This beam joins two wheel carriers and swings 30° each way under a rover's leg. Four are needed a year. Take the front carrier's centre as datum, 16 mm below the beam's top: the pivot is 96 mm behind it and 48 mm lower, the rear carrier 224 mm behind it. Each carrier straddles the beam with ears 28 mm apart inside, and is fixed by two 5 mm spring sleeves on a diagonal, 5.7 mm either way from its centre. Two pivot plates on posts slide in from below, 23.6 mm wide over all, and are held by M3 screws 53.7 mm to either side of the pivot and 42.3 mm above it. Cable clips need 8 mm holes 64 mm to either side of the pivot on the flanks, and 96 mm behind it on top. A wedged wheel puts 8 N m on a corner; scrubbing twists the beam by up to 3.6 N m. Nothing may stand ahead of the tyres, 50 mm before the datum.

The pivot plates enter from below and the carriers clasp the flanks, so the section is a channel, open downward. I fold it from laser-cut 2 mm 5052-H32. At 27.8 mm wide it has 0.1 mm of play on each side in the carriers, and 23.8 mm inside for the pivot plates.

The sleeves in a corner are 16 mm apart, so 8 N m loads each with 500 N, or 500/(2 x 2 x 5) = 25 MPa in the holes. These are reamed together with the carrier.

An open channel is weak in twist. Only 42 mm lie between the front carrier and the nearest pivot screw, and 74 mm at the rear, which keeps the twist to about 3°. I accept that for the open underside.

The beam runs from 48 mm before the datum to 272 mm behind it. A folded tab closes its nose. Holes of 8 mm at 16 mm pitch take the clips; the flanks leave them out at the carriers, where the sleeves go.

The model, in CadQuery:

```python
"""Bogie beam, built upside down: its top is z = 0, and x runs to the rear. The front carrier's centre, the brief's datum, is at x = 112, y = 0, z = 16."""

import math
import cadquery as cq

SHEET = 2
BEND_R = 2
CHANNEL, PITCH, BIG_HOLE, BOLT_HOLE, RING = 32, 16, 8, 3.7, 16
HALF = CHANNEL / 2
RING_STEP = RING / 2 * math.cos(math.radians(45))  # a ring hole's offset, along and across
NEST = 0.1  # play on each side where one channel straddles another
NARROW = CHANNEL - 2 * (SHEET + NEST)
RELIEF = 1  # step back of ears and tab from the bend
FRONT_LEG_Y = 208
SLEEVE_D = 5
BOGIE_Y = (64, 384)
CHEEK_SPAN = 48
AXLE_Y = (112, 336)


def row(first, last, step=PITCH):
    return tuple(first + k * step for k in range(round((last - first) / step) + 1))


def ring_holes(stations, across=0):
    return [(s + i * RING_STEP, across + j * RING_STEP) for s in stations for i in (-1, 1) for j in (-1, 1)]


BOGIE_HOLES, BOGIE_NOSE = row(BOGIE_Y[0] + HALF, BOGIE_Y[1] - HALF), 6

front, end = BOGIE_Y
start = front + BOGIE_NOSE
rings = (FRONT_LEG_Y - CHEEK_SPAN, FRONT_LEG_Y + CHEEK_SPAN)  # stations with a ring of bolt holes
holes = [y for y in BOGIE_HOLES if y not in AXLE_Y]  # stations with a large hole
sleeves = [(s + k * RING_STEP, HALF - k * RING_STEP) for s in AXLE_Y for k in (-1, 1)]

corner = BEND_R + SHEET
tab = NARROW / 2 - corner - RELIEF

# The channel, with ears that carry the flanges past the front end
ears = (
    cq.Workplane("XZ")
    .center(start, (corner + RELIEF + CHANNEL) / 2)
    .rect(2 * BOGIE_NOSE, CHANNEL - corner - RELIEF)
    .extrude(NARROW / 2, both=True)
    .edges("|Y")
    .fillet(SHEET)
)
trough = (
    cq.Workplane("XY")
    .box(end - front + 20, NARROW - 2 * SHEET, CHANNEL, centered=(False, True, False))
    .edges("|X and <Z")
    .fillet(BEND_R)
    .translate((front - 10, 0, SHEET))
)
beam = (
    cq.Workplane("XY")
    .box(end - start, NARROW, CHANNEL, centered=(False, True, False))
    .edges("|X and <Z")
    .fillet(corner)
    .translate((start, 0, 0))
    .union(ears)
    .cut(trough)
)

# A tab of the web is folded up between the ears
nose = (
    cq.Workplane("XZ")
    .moveTo(start, 0)
    .lineTo(front + corner, 0)
    .tangentArcPoint((front, corner), relative=False)
    .lineTo(front, CHANNEL)
    .lineTo(front + SHEET, CHANNEL)
    .lineTo(front + SHEET, corner)
    .tangentArcPoint((front + corner, SHEET), relative=False)
    .lineTo(start, SHEET)
    .close()
    .extrude(tab, both=True)
)
beam = beam.union(nose)

# Holes in the web
beam = beam.cut(
    cq.Workplane("XY")
    .pushPoints([(s, 0) for s in BOGIE_HOLES])
    .circle(BIG_HOLE / 2)
    .extrude(corner, both=True)
)

# Holes through both flanges
for spots, d in (
    ([(s, HALF) for s in holes], BIG_HOLE),
    (ring_holes(rings, HALF), BOLT_HOLE),
    (sleeves, SLEEVE_D),
):
    beam = beam.cut(
        cq.Workplane("XZ").pushPoints(spots).circle(d / 2).extrude(CHANNEL, both=True)
    )

result = beam
```
